- Fixes one arm of a towel shelf to a tiled wall, hidden under a cover. Must work either way up.
- Datum: wall plane and arm axis.
- Wall: two 4.2 mm screws, 17.5 mm above and below the axis, each up to 1 mm off. Under each 8 × 3.5 mm head is a 12 × 1.52 mm slotted washer. Heads must stay within 9.2 mm of the wall.
- An 18 × 2.5 O-ring goes against the tile.
- Arm socket: 13.5 high × 14.4 wide from 9 to 27 mm, 10 × 10.9 to 38, then a 9 mm bore.
- M4 screw from below at 31.2 mm, with a 90° cone point; it must pull the arm home.
- Cover: hub face at 7 mm, from 17.6 to 21 mm diameter; inside width 52 mm.
- Load: 73.5 N down at 153 mm.
- Damp; 40,000 a year.

The shape is a disc with a spigot. I die cast it in zinc, with slides for two notches, and turn the spigot for its fit.

The spigot is 13.4 mm at the root and 9.9 mm at the tip, 0.1 mm under the socket's heights. It bears at two places 26.5 mm apart. With a 1.5 mm root fillet and a 6 mm core, the root sees 73.5 × 144.5/228 = 47 MPa. Zinc creeps slowly at that stress, so a long loading test is needed.

Notches above and below serve either way up. Their 45° outer flank matches the screw's cone and draws the arm toward the wall.

The disc is 50 × 6 mm. Its 7.2 mm holes let the support shift 1.5 mm on the screws, and 12.8 mm seats at 3.8 mm keep the heads at 8.8 mm. The ring's groove is 2 mm deep, for 20% squeeze. Four blind hollows save metal. A 20 mm boss stops the cover's hub at 7 mm.

CAD program (CadQuery, mm):

```python
"""Wall support. Die-cast disc with a cored, tapered spigot"""

from math import radians, tan
import cadquery as cq

SHOULDER_AT = 7  # the hub bears on the support's boss
SLIDE_PLAY = 0.1
SOCKET_HEIGHT = 13.5
POCKET_HEIGHT = 10
ROOT_D, ROOT_R, ROOT_END_AT = SOCKET_HEIGHT - SLIDE_PLAY, 1.5, 14
TIP_D, TIP_AT = POCKET_HEIGHT - SLIDE_PLAY, 26
NOSE_D, NOSE_AT, NOSE_END_AT = 6, 35.5, 39
NOTCH_AT, NECK, NOTCH_R = 31, 5.2, 1
NOTCH_DEPTH = (ROOT_D - NECK) / 2
NOTCH_RAMP = 30  # on the wall's side; the outer flank has the 45 degrees of the set screw's point
DISC_D, DISC_T = 50, 6
BOSS_D = 20
CORE_MOUTH_D, CORE_D, CORE_DEPTH = 11, 6, 28
NOSE_CORE_D, NOSE_CORE_AT = 3.5, 34
SCREW_SPACING = 35
SEAT_D, SEAT_AT = 12.8, 3.8
SCREW_HOLE_D = 7.2
HOLLOW_D, HOLLOW_DEPTH, HOLLOW_CIRCLE_R, HOLLOW_ANGLE = 8, 3.5, 18.5, 25  # four blind hollows in the back save metal
DRAFT = 3
RIM_DRAFT = 2
CAST_R = 0.4
GATE_FLAT_X = DISC_D / 2 - 0.3  # the gate is trimmed on this flat
GROOVE_D, GROOVE_WIDTH, GROOVE_DEPTH = 18.4, 3.2, 2


def slope(height, angle=DRAFT):
    """How far a drafted wall leans over this height."""
    return height * tan(radians(angle))


def corners(*points):
    """The vertices of a sketch that lie at these points."""
    first, *others = [cq.selectors.NearestToPointSelector((x, y, 0)) for x, y in points]
    return sum(others, first)


def notch():
    """The wedge that the upper notch takes out of the spigot's tip."""
    apex = (NECK / 2, NOTCH_AT)
    section = (
        cq.Sketch()
        .polygon([apex, (ROOT_D / 2, NOTCH_AT - slope(NOTCH_DEPTH, 90 - NOTCH_RAMP)),
                  (ROOT_D / 2, NOTCH_AT + NOTCH_DEPTH), apex])
        .vertices(corners(apex)).fillet(NOTCH_R)
        .reset()
    )
    return cq.Workplane("YZ").placeSketch(section).extrude(ROOT_D / 2, both=True)


groove_in, groove_out = GROOVE_D / 2, GROOVE_D / 2 + GROOVE_WIDTH
groove_floor = [(groove_in, GROOVE_DEPTH), (groove_out - slope(GROOVE_DEPTH), GROOVE_DEPTH)]
boss_foot, root = (BOSS_D / 2 + slope(SHOULDER_AT - DISC_T), DISC_T), (ROOT_D / 2, SHOULDER_AT)
core_end = (CORE_D / 2 - slope(CORE_DEPTH - DISC_T), CORE_DEPTH)
nose_core_end = (NOSE_CORE_D / 2 - slope(NOSE_END_AT - NOSE_CORE_AT), NOSE_CORE_AT)
wedge = notch()

section = (
    cq.Sketch()
    .polygon([(CORE_MOUTH_D / 2, 0), (groove_in - slope(GROOVE_DEPTH), 0), *groove_floor, (groove_out, 0),
              (DISC_D / 2, 0), (DISC_D / 2 - slope(DISC_T, RIM_DRAFT), DISC_T), boss_foot, (BOSS_D / 2, SHOULDER_AT),
              root, (ROOT_D / 2, ROOT_END_AT), (TIP_D / 2, TIP_AT), (TIP_D / 2, NOSE_AT), (NOSE_D / 2, NOSE_END_AT),
              (NOSE_CORE_D / 2, NOSE_END_AT), nose_core_end, (0, NOSE_CORE_AT), (0, CORE_DEPTH), core_end,
              (CORE_D / 2, DISC_T), (CORE_MOUTH_D / 2, 0)])
    .vertices(corners(*groove_floor, boss_foot, core_end, nose_core_end)).fillet(CAST_R)
    .reset()
    .vertices(corners(root)).fillet(ROOT_R)
    .reset()
)
support = cq.Workplane("XZ").placeSketch(section).revolve(360, (0, 0, 0), (0, 1, 0))

# washer seats
seats = (
    cq.Workplane("XY", origin=(0, 0, SEAT_AT))
    .rarray(1, SCREW_SPACING, 1, 2)
    .circle(SEAT_D / 2)
    .extrude(DISC_T - SEAT_AT, taper=-DRAFT)
    .edges("<Z").fillet(CAST_R)
)

# wide screw holes
screw_holes = (
    cq.Workplane("XY")
    .rarray(1, SCREW_SPACING, 1, 2)
    .circle(SCREW_HOLE_D / 2 + slope(SEAT_AT))
    .extrude(SEAT_AT, taper=DRAFT)
)

# hollows
hollow_mouth_r = HOLLOW_D / 2 + slope(HOLLOW_DEPTH)
hollows = (
    cq.Workplane("XY")
    .polarArray(HOLLOW_CIRCLE_R, HOLLOW_ANGLE, 360, 2).circle(hollow_mouth_r)
    .polarArray(HOLLOW_CIRCLE_R, -HOLLOW_ANGLE, 360, 2).circle(hollow_mouth_r)
    .extrude(HOLLOW_DEPTH, taper=DRAFT)
    .edges(">Z").fillet(CAST_R)
)

gate = (
    cq.Workplane(cq.Plane((GATE_FLAT_X, 0, 0), (0, 1, 0), (1, 0, slope(1, RIM_DRAFT))))
    .rect(DISC_D, DISC_D)
    .extrude(DISC_T)
)

result = (
    support
    .cut(seats)
    .cut(screw_holes)
    .cut(hollows)
    .cut(gate)
    .cut(wedge)
    .cut(wedge.mirror("XZ"))
)
```
